A drawer opens through the tail of a patrol car. Between the tail panel and the drawer's bay, one part must keep wheel spray out, hold the tail down and carry a wiring junction.

Datum: centre line, top face of the frame's rear beam, middle of the beam; mm.
- Two M6 screws come up through the beam at ±207 and stand out 9.
- Opening in the tail panel: 380 wide, sides upright from 10 to 78 up, then an arch to 204. The panel's inner face, supplied as data, lies 25 to 50 behind.
- Bay: outer walls at ±192, starting 15 behind the datum and running forward; its lid's top is 152 up. For their first 60 the walls stop 4.5 short of the lid.
- Junction: 50 × 56, two M4 screws 44 apart, above the opening.
- Load: 40 N a screw. The shell, this part included, lifts off upward.
- 50 a year.

The part is a collar round the opening. A curved flange, flat feet and thin walls in one piece would take several tools, so at 50 a year it is printed in PA12.

A flange 3 mm thick follows the tail panel's inside and is bonded to it, clear of the opening by 3 mm. Side walls at ±199 run forward past the bay's walls for 32 mm with a gap of 7. Spray from the side has to turn a corner to get in, yet nothing touches when the shell is lifted. Over the top, a plate with a lip comes down to 4 mm above the bay's lid. Ahead of the collar, 28 mm of the slit between each bay wall and the lid lies uncovered; the bay's designer is asked to fill it with sealant.

Below, the collar alone would not keep spray out: between flange and beam a slot about 30 by 394 leads straight up into the bay. A stiff floor on the collar would catch the drawer's tray, which ends 35 behind the datum, when the shell is lifted. Instead, the bay's designer is asked for a 3 mm rubber flap, bonded on top of the last 20 mm of the bay's floor and notched round the bay's walls. Behind them it is 392 wide, to pass between the collar's feet, and reaches back 32 in the middle and 28 at the ends. That is 2 more than the gap, so it bends against the flange's lower strip, which runs from 8 below the datum to 7 above. It needs cross slits 12 long at ±154, 29 behind the datum, for the key to the drawer's front, which comes off before the shell.

The feet are 16 mm high, with holes 13 deep for M6 inserts. A 10 mm pad on top takes two M4 inserts for the junction.

The model, in CadQuery, without the sealant and the rubber flap, which belong to the bay:

```python
"""Tail mount. A collar bonded round the hatch. It stands on the rear beam, laps the bay's walls against spray and carries the tail's junction.
+X is forward, +Y left and the floor is z = 0; the brief's datum lies at x = -515, y = 0, z = 270."""

from functools import cache
import cadquery as cq

WATERLINES = [
    (60, -604, (-598, 200), (-592, 340), (-520, 354), (-250, 354), (130, 354), (170, 334), (190, 338), (205, 344), (240, 350), (440, 350), (655, 342), (655, 200), 664),
    (120, -604, (-598, 200), (-592, 340), (-520, 354), (-250, 354), (50, 354), (100, 318), (150, 326), (185, 338), (235, 350), (440, 350), (668, 346), (668, 200), 676),
    (180, -606, (-600, 200), (-594, 340), (-520, 354), (-270, 355), (-20, 355), (25, 306), (110, 314), (178, 332), (232, 350), (440, 350), (672, 346), (672, 200), 680),
    (240, -604, (-598, 200), (-592, 338), (-520, 354), (-300, 356), (-80, 356), (-35, 297), (80, 304), (182, 320), (240, 350), (440, 350), (660, 346), (668, 200), 678),
    (264, -568, (-563, 190), (-560, 318), (-505, 354), (-310, 356), (-102, 356), (-55, 293), (70, 300), (188, 315), (250, 350), (440, 350), (645, 346), (664, 200), 676),
    (320, -570, (-565, 180), (-552, 290), (-485, 350), (-330, 356), (-158, 356), (-105, 284), (50, 294), (200, 303), (285, 348), (440, 350), (595, 343), (645, 190), 672),
    (376, -567, (-562, 170), (-544, 272), (-472, 340), (-355, 354), (-220, 354), (-155, 276), (30, 287), (225, 292), (335, 342), (440, 348), (535, 336), (630, 170), 670),
    (404, -564, (-558, 165), (-538, 264), (-468, 330), (-370, 348), (-255, 348), (-185, 271), (20, 284), (230, 284), (345, 268), (440, 256), (530, 226), (626, 128), 668),
    (448, -560, (-552, 158), (-526, 254), (-464, 314), (-390, 334), (-305, 330), (-225, 266), (10, 278), (228, 276), (345, 260), (445, 242), (536, 205), (626, 118), 666),
    (482, -552, (-540, 140), (-504, 222), (-448, 258), (-385, 270), (-318, 270), (-235, 260), (0, 272), (220, 270), (340, 256), (445, 238), (548, 204), (632, 120), 666),
    (540, -524, (-515, 85), (-466, 158), (-418, 198), (-365, 224), (-300, 239), (-215, 250), (-10, 260), (200, 256), (325, 246), (440, 230), (552, 198), (626, 115), 656),
    (610, -514, (-505, 68), (-458, 136), (-406, 182), (-352, 210), (-288, 227), (-205, 238), (-20, 246), (170, 242), (290, 232), (398, 218), (508, 190), (576, 112), 596),
    (680, -468, (-459, 63), (-421, 124), (-376, 168), (-328, 197), (-270, 213), (-193, 224), (-35, 230), (118, 226), (215, 218), (305, 207), (410, 186), (462, 112), 476),
    (738, -400, (-393, 60), (-364, 118), (-328, 160), (-286, 186), (-240, 201), (-175, 210), (-45, 214), (65, 211), (135, 206), (200, 199), (278, 184), (326, 112), 340),
    (778, -305, (-300, 55), (-282, 108), (-256, 148), (-226, 174), (-195, 190), (-150, 198), (-55, 200), (15, 198), (55, 196), (92, 191), (138, 178), (175, 108), 186),
    (795, -225, (-222, 45), (-212, 90), (-196, 125), (-178, 150), (-155, 165), (-122, 172), (-60, 174), (-18, 173), (5, 171), (25, 165), (48, 148), (70, 90), 76),
    (795, -140, (-139, 22), (-135, 44), (-129, 62), (-120, 75), (-108, 84), (-90, 88), (-58, 88), (-35, 88), (-22, 86), (-10, 81), (0, 70), (9, 40), 11),
]
WALL, THIN_WALL, BOND = 4.2, 3, 0.2  # formed sheet as it thins; the acrylic bond line
INNER = (-WALL - BOND, -WALL - BOND - THIN_WALL)
LINING = (INNER[1] - BOND, INNER[1] - BOND - THIN_WALL)  # the flange of what is bonded inside nose and tail
TAIL_Z = 258
HATCH_HALF = 190
HATCH_Z = 280
HATCH_SPRING = 348
HATCH_RISE = 126
TUBE = 30
RAIL_H = 40
RAIL_Z = 230
RAIL_REAR = -500
DECK_Z = RAIL_Z + RAIL_H
TAIL_MOUNT_Y, COLLAR_Y, COLLAR_Z, TAIL_JUNCTION_X, MOUNT_FOOT, JUNCTION_PAD = 207, 199, 480, -495, 16, 10
BAY_TOP = 420
SIDES = (1, -1)  # left, right


def block(xs, ys, zs):
    spans = (xs, ys, zs)
    return cq.Workplane("XY").box(*(abs(b - a) for a, b in spans)).translate(tuple(sum(span) / 2 for span in spans))


def fair(t):
    """Weights of four neighbouring points of a waterline at t, and their slopes."""
    weights = ((1 - t) ** 3, 3 * t**3 - 6 * t * t + 4, -3 * t**3 + 3 * t * t + 3 * t + 1, t**3)
    slopes = (-3 * (1 - t) ** 2, 9 * t * t - 12 * t, -9 * t * t + 6 * t + 3, 3 * t * t)
    return [w / 6 for w in weights], [s / 6 for s in slopes]


@cache
def skin_sections():
    """Three sections for each waterline: the skin's points round the body, each with its outward normal."""
    net = []
    for z, tail, *side, nose in WATERLINES:
        half = [(tail, 0, z), *((x, y, z) for x, y in side), (nose, 0, z)]
        net.append(half + [(x, -y, z) for x, y, z in half[-2:0:-1]])
    past = lambda end, before: [tuple(2 * p - q for p, q in zip(a, b)) for a, b in zip(end, before)]
    net = [past(net[0], net[1]), *net, past(net[-1], net[-2])]
    count, spans = len(net[0]), len(WATERLINES) - 1

    def point(u, v):
        i, j = int(u), min(int(v), spans - 1)
        (wu, su), (wv, sv) = fair(u - i), fair(v - j)
        mix = lambda f, g: cq.Vector(*(sum(f[a] * g[b] * net[j + b][(i + a - 1) % count][k] for a in range(4) for b in range(4)) for k in range(3)))
        return mix(wu, wv), mix(wu, sv).cross(mix(su, wv)).normalized()

    return [[point(i / 3, j / 3) for i in range(3 * count)] for j in range(3 * spans + 1)]


def skin(out=0.0):
    """The whole body as one solid, grown by out."""
    rows = [[p + n * out for p, n in row] for row in skin_sections()]
    rows[0] = [cq.Vector(p.x, p.y, WATERLINES[0][0] - out) for p in rows[0]]
    return cq.Solid.makeLoft(
        [cq.Wire.assembleEdges([cq.Edge.makeSpline(row, periodic=True, parameters=list(range(len(row) + 1)))]) for row in rows]
    )


TAIL_VIEW = cq.Plane(origin=(-300, 0, 0), xDir=(0, -1, 0), normal=(-1, 0, 0))


def hatch(grow, depth):
    """The drawer's opening: upright sides under an elliptical arch."""
    half, bottom = HATCH_HALF + grow, HATCH_Z - grow
    return (
        cq.Workplane(TAIL_VIEW)
        .moveTo(half, HATCH_SPRING)
        .ellipseArc(half, HATCH_RISE + grow, 0, 180)
        .lineTo(-half, bottom)
        .lineTo(half, bottom)
        .close()
        .extrude(depth)
        .edges("|X")
        .edges("<Z")
        .fillet(7 + max(grow, 0))
    )


JUNCTION_SCREWS = [(TAIL_JUNCTION_X, side * 22) for side in SIDES]
TAIL_MOUNTS = [(RAIL_REAR - TUBE / 2, side * TAIL_MOUNT_Y) for side in SIDES]

front, top = RAIL_REAR + 2, COLLAR_Z + THIN_WALL
flange_h = COLLAR_Z + 12 - TAIL_Z
mount = (
    cq.Workplane(TAIL_VIEW)
    .moveTo(0, TAIL_Z + 4 + flange_h / 2)
    .rect(2 * (COLLAR_Y + 11), flange_h)
    .extrude(320)
    .edges("|X")
    .edges(">Z")
    .fillet(80)
    .cut(hatch(3, 320))
    .cut(skin(LINING[1]))
)
for side in SIDES:
    mount = mount.union(block((-620, front), (side * COLLAR_Y, side * (COLLAR_Y + THIN_WALL)), (DECK_Z, top)))
    mount = mount.union(block((-620, front), (side * (TAIL_MOUNT_Y - 10), side * (TAIL_MOUNT_Y + 12)), (DECK_Z, DECK_Z + MOUNT_FOOT)))
mount = (
    mount.union(block((-620, front), (-COLLAR_Y, COLLAR_Y), (COLLAR_Z, top)))
    .union(block((front - 4, front), (-COLLAR_Y, COLLAR_Y), (BAY_TOP + 6, top)))
    .union(block((-620, TAIL_JUNCTION_X + 27), (-30, 30), (COLLAR_Z, COLLAR_Z + JUNCTION_PAD)))
    .intersect(skin(LINING[0]))
    .cut(cq.Workplane("XY", origin=(0, 0, DECK_Z)).pushPoints(TAIL_MOUNTS).circle(7 / 2).extrude(13))
    .cut(cq.Workplane("XY", origin=(0, 0, COLLAR_Z)).pushPoints(JUNCTION_SCREWS).circle(5 / 2).extrude(JUNCTION_PAD))
)

result = mount
```
